- For pulling a helicopter's battery cassette out of its rails and carrying it with one hand, end up.
- Cassette: 11.5 kg, so 113 N hanging; allow double for a jerk.
- Datum: tray's top face z = 0; x along the tray, pointing to its rear edge at x = 148; centreline y = 0.
- Fixing: four M4 screws from below, at x 127 and 141, y ±54.5.
- The packs end at x = 100 and stand 120 mm high. Gloved fingers must fit between them and the grip.
- Used several times a day, 0 to 40 °C.
- 50 a year.

One hand lifts 11.5 kg here, so the grip is a 20 mm bar with 96 mm free between its cheeks. I set its axis at x = 152 and 38 mm above the tray. That leaves 42 mm between bar and packs for gloved fingers, and 28 mm beneath it.

Bar and cheeks are one powder-printed PA12 piece. It is warm to the touch, has no joints to work loose and needs no mould for 50 a year.

A 13 mm bore lightens the bar. With a 226 N jerk at mid-span, 226 × 109 / 4 gives 6,160 N mm; over 645 mm³ that is about 10 MPa, comfortable for PA12.

When the cassette hangs, the pull acts 38 mm above the tray and tries to lift the front of the feet. The cheeks are therefore 13 mm thick and 28 mm long at the foot, with room for two metal M4 inserts each. Threads cut in the plastic would wear.

The part in OpenSCAD (millimetres):

```openscad
// Battery handle. A bar for a whole hand, on the tray's top face.

$fn = 96;

HANDLE_X = 152;
HANDLE_H = 38;
HANDLE_D = 20;
HANDLE_Y = [48, 61];
HANDLE_SCREWS = [127, 141];
BOTH = [1, -1];
eps = 0.01;

front = HANDLE_SCREWS[0] - 7;
rear = HANDLE_SCREWS[1] + 7;
foot_y = (HANDLE_Y[0] + HANDLE_Y[1]) / 2;

// A round bar along y, centred on the handle's axis.
module peg(d, length) {
    translate([HANDLE_X, 0, HANDLE_H])
        rotate([90, 0, 0])
            cylinder(d = d, h = length, center = true);
}

// x and z of a foot, with its front corner rounded.
module side_view() {
    r = 6;
    corner_z = 12;
    corner_angle = 90 + atan2(HANDLE_H + 6 - corner_z, HANDLE_X - 6 - front);

    hull() {
        polygon([
            [front, 0],
            [rear, 0],
            [HANDLE_X + 8, HANDLE_H - 2],
            [HANDLE_X - 6, HANDLE_H + 6]
        ]);
        translate([front + r, corner_z - r / tan(corner_angle / 2)])
            circle(r);
    }
}

module foot() {
    rotate([90, 0, 0])
        linear_extrude(HANDLE_Y[1] - HANDLE_Y[0], center = true)
            side_view();
}

module screw_hole() {
    translate([0, 0, -eps])
        cylinder(r = 2.5, h = 7 + eps);
    cylinder(r = 2.2, h = 9);
}

difference() {
    union() {
        peg(HANDLE_D, 2 * HANDLE_Y[1]);
        for (side = BOTH)
            translate([0, side * foot_y, 0])
                foot();
    }
    peg(HANDLE_D - 7, 2 * HANDLE_Y[1] + 2 * eps);
    for (x = HANDLE_SCREWS, side = BOTH)
        translate([x, side * foot_y, 0])
            screw_hole();
}
```
